Close the cleaning opening of a scrubber's dirty-water tank. The opening is a plain round hole, 130 mm across, in a flat polyethylene wall 4 mm thick. Users open it daily with wet hands, and it must seal without tools or loose seals.

Counting from the wall's outer face: a strap handle crosses the opening 3.5 mm above it, and the top of an inlet pipe stands 10 mm below it, inside. The strap can be lifted while the cap comes out.

The suction fan pulls the tank up to 8 kPa below the outside air. Dirty water, detergent and hair reach the inner side. Output is 2,000 machines a year, with one cap each.

One piece of soft TPE is both lid and seal, injection moulded.

The plug is 0.4 mm larger in radius than the hole, so it presses against the edge all round. A bead 0.8 mm proud snaps under the 4 mm wall. Outside, a rim 5 mm wide rests on the tank. Suction loads the cap with 8,000 × π × 0.065² = 106 N, and this rim keeps it from being drawn in.

The strap leaves no height for a knob. The middle is therefore a dish sunk 7 mm below the wall's face, with a rib 70 mm long across it to pinch; rim and rib both end 2.5 mm above the wall, 1 mm under the strap. Below, the plug ends at 9.5 mm, just short of the pipe.

The dish's floor is 2.5 mm thick and will sag under full suction until it rests on the pipe's top. Sealing in that state is to be tested.

CAD program (CadQuery, mm):

```python
"""Waste cap."""

import cadquery as cq

DEEP_DRAFT = 1
WASTE_T = 4
MANHOLE_D = 130


def turned(*profile):
    """Revolves (radius, z) points about z."""
    return cq.Workplane("XZ").polyline(profile).close().revolve(360, (0, 0), (0, 1))


def plug_line(r, wall):
    """A soft plug's outside, from the tank's face inward: tight in the hole, with a bead that snaps under the wall."""
    return [(r + 0.4, 0), (r + 0.4, -wall - 0.6), (r + 0.8, -wall - 1.2), (r + 0.8, -wall - 2), (r - 1, -wall - 5.5)]


r = MANHOLE_D / 2
cap = turned((0, -7), (r - 2.2, -7), (r - 2, 2.5), (r + 5, 2.5), (r + 5, 0), *plug_line(r, WASTE_T), (0, -WASTE_T - 5.5))

# finger grip
grip = (
    cq.Workplane("XY", origin=(0, 0, -7))
    .placeSketch(cq.Sketch().rect(3, 70).vertices().fillet(1.2))
    .extrude(9.5, taper=DEEP_DRAFT)
)

result = cap.union(grip)
```
